A diaphragm pump rides on one leg of a multicopter, and this part joins the two. Take the pump's centre line as x = 0 and its motor end as y = 0. Its four rubber feet, 22 mm across with M4 bolts, stand at x = ±40 and y = 19 and 89 mm. The leg is a flat strip 6.35 mm thick and 30 to 33 mm wide there, centred on x = −13, with M4 holes at y = 29 and 79 mm. Nuts for the foot bolts go behind the part. The pump weighs 0.54 kg, its axis stands 45 mm off the leg's face, and landings reach 3 g. Chemical drips are normal. The run is 100 a year.

All fixing points lie in one plane, so a flat plate does it: laser-cut from 1.9 mm 6061-T6, tumbled and anodised against drips.

Only the lines between the holes carry load. Two bars with round ends, 22 mm wide to match the feet, run across at y = 19 and 89. A 28 mm web joins them over the leg, and its inner corners are filleted to 6 mm.

The foot bolts fall at least 10 mm outside the leg's edges, which leaves room for their nuts behind the plate.

At 3 g the pump weighs 16 N. Standing 45 mm off, it pulls the upper feet with 16 x 45 / 70 = 10 N, or 5 N each. On the longer side that acts 53 mm from the leg bolts and gives about 20 MPa in the bar.

The part in build123d (millimetres):

```python
"""Pump plate."""

from build123d import *

BOTH = (-1, 1)
CLEAR = {3: 3.4, 4: 4.5, 5: 5.3}  # clearance holes
PUMP_S = 136
PUMP_SIDE = 13
PUMP_PLATE_T = 1.9
PUMP_FEET = [(y * 40, z) for y in BOTH for z in (19, 89)]
PUMP_FOOT_D = 22
PUMP_BOLT_S = (165, 215)

with BuildPart() as plate:
    with BuildSketch() as outline:
        for z in {z for _, z in PUMP_FEET}:
            with Locations((0, z)):
                SlotCenterToCenter(2 * PUMP_FEET[-1][0], PUMP_FOOT_D)
        with Locations((-PUMP_SIDE, (PUMP_FEET[0][1] + PUMP_FEET[1][1]) / 2)):
            Rectangle(28, PUMP_FEET[1][1] - PUMP_FEET[0][1])
        fillet(outline.vertices().filter_by(lambda v: abs(v.X) < 30), 6)
        with Locations(*PUMP_FEET, *[(-PUMP_SIDE, s - PUMP_S) for s in PUMP_BOLT_S]):
            Circle(CLEAR[4] / 2, mode=Mode.SUBTRACT)
    extrude(amount=PUMP_PLATE_T)

result = plate.part
```
